- Vapour enters a round vacuum chamber through this piece, which also forms the chamber's half of a joint that is opened to move the machine.
- Datum: the chamber's upright axis. The wall is 440 mm inside and 450 mm outside. The nozzle points level and radially outward, with its sealing face 268 mm from the axis.
- The mating flange is KF50 to ISO 2861 with a 50 mm bore, which should not be narrowed. The usual centring ring, O-ring and hinged clamp close the joint. The clamp has a 60 mm bore and reaches 7 mm behind the sealing face.
- The hole in the wall will be bored to suit, with 0.2 mm of play.
- Vacuum presses the joint together with 0.101 × π/4 × 55² = 240 N.
- A heater next to the joint is set for up to 175 °C. Polymer film grows on inner surfaces and has to be peeled off.
- Yearly need: 25.

Flange and neck are one piece, turned from 304 hollow bar, so the only weld is the one at the chamber wall. The sealing face is cut last.

- **Flange:** the KF50 form, 75 mm across with a 15° back and a recess 52.2 mm wide and 2.5 mm deep for the centring ring.
- **Bore:** 50 mm, equal to the pipe before it. It leaves a 1.1 mm shoulder under the ring.
- **Neck:** 57 mm outside, which gives a 3.5 mm wall to weld and still passes the clamp's 60 mm bore with 1.5 mm all round.
- **Length:** 50 mm, so the inner end lies 218 mm from the chamber's axis. The curved wall is at 220 mm in the nozzle's middle and √(220² − 28.5²) = 218.15 mm at its sides. The end therefore comes through all round and can be welded from inside, without a crevice facing the vacuum.

It is electropolished after welding, so that film peels off.

The part in OpenSCAD (millimetres):

```openscad
// Inlet nozzle.

$fn = 96;

GEN_L = 1752;
CART_L = 626;
DOCK_GAP = 6;
CART_X0 = GEN_L + DOCK_GAP;
CART_X = CART_X0 + CART_L / 2;
CHAMBER_D = 450;
CHAMBER_WALL = 5;
BORE_R = CHAMBER_D / 2 - CHAMBER_WALL;
INLET_D = 57;
INLET_X = 1801;
KF = [75, 52.2];  // KF 50: rim and recess diameters
KF_RIM = 3;
KF_RECESS = 2.5;
KF_BACK = 15;
KF_WEB = 3.9;

// The profile of a clamp flange from its bore to its neck; the face lies at z = 0, the neck below.
function kf_end(size, neck, bore) =
    let (
        rim = size[0] / 2,
        recess = size[1] / 2,
        back = KF_RIM + (rim - neck / 2) * tan(KF_BACK)
    )
    [
        [bore / 2, -KF_RECESS],
        [recess, -KF_RECESS],
        [recess, 0],
        [rim, 0],
        [rim, -KF_RIM],
        [neck / 2, -back]
    ];

// A profile of (radius, z) turned about z.
module turned(profile) {
    rotate_extrude()
        polygon(profile);
}

neck = INLET_D;
bore = 50;
length = CART_X - BORE_R + 2 - INLET_X - KF_WEB / 2;

turned(concat(
    kf_end(KF, neck, bore),
    [[neck / 2, -length], [bore / 2, -length]]
));
```
